The motor drives of a driverless truck mount on a plate against an upright steel bulkhead, inside the drive end. Datum: centreline and floor, y across, z up. M6 threads in the bulkhead: y = -182 and 166, z = 388 and 552.

Units, by centre (y, z) and spacing of their two M4 ear screws:
- traction controller (255, 475), 134, 1.9 kg, about 60 W of heat
- steering drive (50, 455), 98
- safety controller (-94, 625), 196
- input module (108, 625), 172

Around it: pump bracket from y = -204 outward, side wall at y = 334, fillet-welded to the bulkhead on this side, cable holes with rims up to z = 370, and steel lugs, also fillet-welded, on the bulkhead beyond y = 206 above z = 585. No fan, indoors, shaken by floor joints. 100 a year.

The traction controller's heat is the main demand. Bolted to a broad aluminium plate that lies flat on the bulkhead, it can use both as a heat sink, so I choose 8 mm 6061-T6, left bare. It offers an M4 screw up to two diameters of thread, and every unit is fixed from the front.

The plate fills the space between its neighbours: y from -200 to 330, z from 375 to 655. The lugs stand in the upper outer corner, so the plate is stepped there, ending at y = 201 above z = 565. That makes it an L, laser-cut with 5 mm corners, then bevelled and tapped.

To lie flat, the plate has a 3 mm bevel at 45 degrees along its back edge. Its end stops 4 mm from the side wall, and the weld in that corner can be 6 mm wide, so a square edge would ride up on it by as much as 2 mm, just where the traction controller sits. The bevel clears a weld up to 7 mm wide there, and up to 8 mm at the lugs. It runs round the whole outline, because the welds run on past the plate's rounded corners.

Four 6.6 mm holes take the M6 screws. The end under the traction controller reaches 164 mm past the last of them. It relies on the plate's thickness and on lying against the bulkhead, so I'd check that corner for rattle on the first truck. The plate weighs 3 kg.

The part in OpenSCAD (millimetres):

```openscad
// Power plate.

$fn = 96;
eps = 0.01;

CLEAR_6 = 6.6;  // ISO 273 medium
POWER_T = 8;
POWER_SCREWS = [for (u = [-182, 166], v = [388, 552]) [u, v]];
POWER_PLATE = [[-200, 375], [330, 375], [330, 565], [201, 565], [201, 655], [-200, 655]];
POWER_R = 5;  // corner radius
BACK_BEVEL = 3;  // clears the fillet welds at the side wall and the lugs
EAR_HOLE = 4;

// centre y, centre z, width over the ears
POWER_GEAR = [
    [255, 475, 146],  // traction
    [50, 455, 110],   // steering
    [-94, 625, 208],  // safety
    [108, 625, 184],  // inputs
];

function ears(gear) = [for (s = [-1, 1]) [gear[0] + s * (gear[2] / 2 - 6), gear[1]]];

// A rounded rectangular slab between two opposite corners, bevelled at the back.
module slab(low, high) {
    hull()
        for (u = [low[0] + POWER_R, high[0] - POWER_R], v = [low[1] + POWER_R, high[1] - POWER_R])
            translate([u, v, 0]) {
                cylinder(h = BACK_BEVEL, r1 = POWER_R - BACK_BEVEL, r2 = POWER_R);
                translate([0, 0, BACK_BEVEL])
                    cylinder(h = POWER_T - BACK_BEVEL, r = POWER_R);
            }
}

// The fillet in the inner corner, with the bevel running round it.
module inner_corner(p) {
    size = 2 * POWER_R + BACK_BEVEL;
    translate([p[0] + POWER_R, p[1] + POWER_R, 0])
        difference() {
            translate([-size, -size, 0])
                cube([size, size, POWER_T]);
            translate([0, 0, -eps])
                cylinder(h = BACK_BEVEL + eps, r1 = POWER_R + BACK_BEVEL + eps, r2 = POWER_R);
            cylinder(h = POWER_T + eps, r = POWER_R);
        }
}

module holes(d, places) {
    for (p = places)
        translate([p[0], p[1], -eps])
            cylinder(h = POWER_T + 2 * eps, d = d);
}

rotate([90, 0, 90])
    difference() {
        union() {
            slab(POWER_PLATE[0], POWER_PLATE[2]);
            slab(POWER_PLATE[0], POWER_PLATE[4]);
            inner_corner(POWER_PLATE[3]);
        }
        holes(CLEAR_6, POWER_SCREWS);
        holes(EAR_HOLE, [for (gear = POWER_GEAR) each ears(gear)]);
    }
```
